We have a lifting plate, 10 mm thick, that bends too much. It carries the drum of a barn robot on three rollers and needs a stiffener along each of three spokes, 120° apart and 100 mm wide.

From the plate's centre along a spoke: a guide sleeve of 50 mm diameter stands on the centre line at 330 mm (300 mm on one spoke), and an upright roller plate starts at 448 mm. The roller pushes with 1.0 kN at 486 mm. The stiffener stands on the plate's top with its near face 32 mm beside the spoke's centre line, always on the same hand. The three must get past each other at the centre. When the plate is fully raised there are 105 mm free above it. You may cut openings in the plate, which is mild steel. Damp air with ammonia, 1,200 a year.

Height buys stiffness here. A flat bar 8 mm thick and 45 mm high has 60,750 mm⁴, against 8,333 mm⁴ for the 100 by 10 mm spoke, so even alone it is seven times as stiff. It is laser-cut from S235 and takes less than half the height that is free. Bare, it would rust in damp air with ammonia, so it is painted together with the plate after welding.

With its face 32 mm off the centre line, it passes the 25 mm radius of the sleeve with 7 mm to spare. The same offset solves the crossing. Each rib runs 55 mm past the centre and ends where it meets the next, so the three close a triangle and none needs a notch.

Outward it ends at 438 mm, short of the roller plate. Over the last 100 mm the height falls to 15 mm, as the bending moment fades toward the roller. Two tabs, 26 mm wide and 8 mm long, at 130 and 390 mm, place it in slots of the plate for welding.

The part in FreeCAD (millimetres):

```python
"""Spoke rib, drawn lying on its side: x runs outward from the plate's centre, y up from the plate's top. The three ribs pass the middle on the same hand, and each one's tail meets the next."""

import math
import FreeCAD as App
import Part
from FreeCAD import Vector

TENON_W = 26
TENON_H = 8
SPOKE_RIB_H, SPOKE_RIB_T, SPOKE_RIB_OFF, SPOKE_RIB_END, SPOKE_TENONS = 45, 8, 32, 438, (130, 390)


def tenons(y, *xs, w=TENON_W, h=TENON_H):
    """Tabs on the edge that lies at y."""
    points = []
    for x in xs:
        points += [(x - w / 2, y), (x - w / 2, y - h), (x + w / 2, y - h), (x + w / 2, y)]
    return points


def flat(points, t):
    outline = Part.makePolygon([Vector(x, y, 0) for x, y in points + points[:1]])
    return Part.Face(outline).extrude(Vector(0, 0, t))


tail = -SPOKE_RIB_OFF * math.sqrt(3) + 0.2
rib = [
    (tail, 0),
    *tenons(0, *SPOKE_TENONS),
    (SPOKE_RIB_END, 0),
    (SPOKE_RIB_END, SPOKE_RIB_H / 3),
    (SPOKE_RIB_END - 100, SPOKE_RIB_H),
    (tail, SPOKE_RIB_H),
]

result = flat(rib, SPOKE_RIB_T)
Part.show(result)
```
